A 35 mm shaft enters a robot's wrist from behind and ends in a bevel gear. The cartridge holds its front bearings. Datum: the wrist body's rear face, z forward into the wrist.
- Wrist body: a 96 mm bore, 44 mm deep, its mouth chamfered for an O-ring; beyond it, a cored space 100 mm across. Six M6 threads on a 118 mm circle.
- Behind the face, a reducer's recess, 136 mm across and 15 mm deep, must be centred by the cartridge without touching its floor.
- Two 6007 bearings (35 × 62 × 14) end at z = 165, where the gear begins.
- A 35 × 55 × 8 shaft seal keeps the reducer's grease apart.
- Gear load: 1.3 kN across the shaft at peak.
- 600 a year.

The bearings belong right behind the gear, but the only machined seat is at the wrist's rear. A long flanged tube joins the two. It is turned from C45 hollow bar, so that the seats come out in line.

The flange is 8 mm thick and 135.96 mm across, and centres the reducer. With 6 mm screw heads it takes 14 of the recess's 15 mm. A 95.96 mm pilot, 34 mm long, fills the wrist's bore, and its corner at the flange closes the O-ring's chamfer.

Beyond the pilot the tube narrows to 84 mm, 8 mm clear of the cored wall. Both bearings sit side by side from z = 137 to 165 in a tight 62 mm seat, between a shoulder and a snap-ring groove. Behind them the bore is 52 mm, free of the shaft. The seal's 55 mm seat opens at the flange.

The model, in CadQuery:

```python
"""Shaft cartridge."""

import cadquery as cq

CLEAR = {3: 3.4, 4: 4.5, 5: 5.5, 6: 6.6, 8: 9, 10: 11, 12: 13.5, 16: 17.5, 20: 22}
SNAP_RINGS = {20: (19.2, 1.2, 1.75), 35: (34, 1.5, 2.3), 50: (48.8, 1.5, 2.3), 62: (63.2, 1.5, -2.3)}  # SW on shafts, SB in a bore: groove, thickness, height
PRESS = -0.03
SEAT_6007 = (62 + PRESS / 2) / 2

CARTRIDGE_R, CARTRIDGE_THICK, CARTRIDGE_BOLTS, CARTRIDGE_SEAL = 68, 8, (118, 6), (35, 55, 8)

CARTRIDGE = [(CARTRIDGE_SEAL[1] / 2 + 0.5, -CARTRIDGE_THICK), (CARTRIDGE_R - 0.5, -CARTRIDGE_THICK), (CARTRIDGE_R - 0.02, 0.5 - CARTRIDGE_THICK), (CARTRIDGE_R - 0.02, 0),
             (47.98, 0), (47.98, 34), (42, 44), (42, 169), (41, 170), (31.5, 170), (SEAT_6007, 169.5), (SEAT_6007, 137), (26, 137),
             (26, 1), (CARTRIDGE_SEAL[1] / 2, 1), (CARTRIDGE_SEAL[1] / 2, 1 - CARTRIDGE_THICK)]
CARTRIDGE_RING = (62, 165)


def make_cartridge():
    body = cq.Workplane("XZ").polyline(CARTRIDGE).close().revolve(360, (0, 0, 0), (0, 1, 0))

    # snap ring's groove
    d, face = CARTRIDGE_RING
    groove, t, _ = SNAP_RINGS[d]
    body = body.cut(cq.Workplane("XY", origin=(0, 0, face)).circle(groove / 2).extrude(t + 0.1))

    # screws
    bolt_circle, count = CARTRIDGE_BOLTS
    screws = (
        cq.Workplane("XY", origin=(0, 0, -CARTRIDGE_THICK))
        .polarArray(bolt_circle / 2, 0, 360, count)
        .circle(CLEAR[6] / 2)
        .extrude(CARTRIDGE_THICK)
    )
    return body.cut(screws)


result = make_cartridge()
```
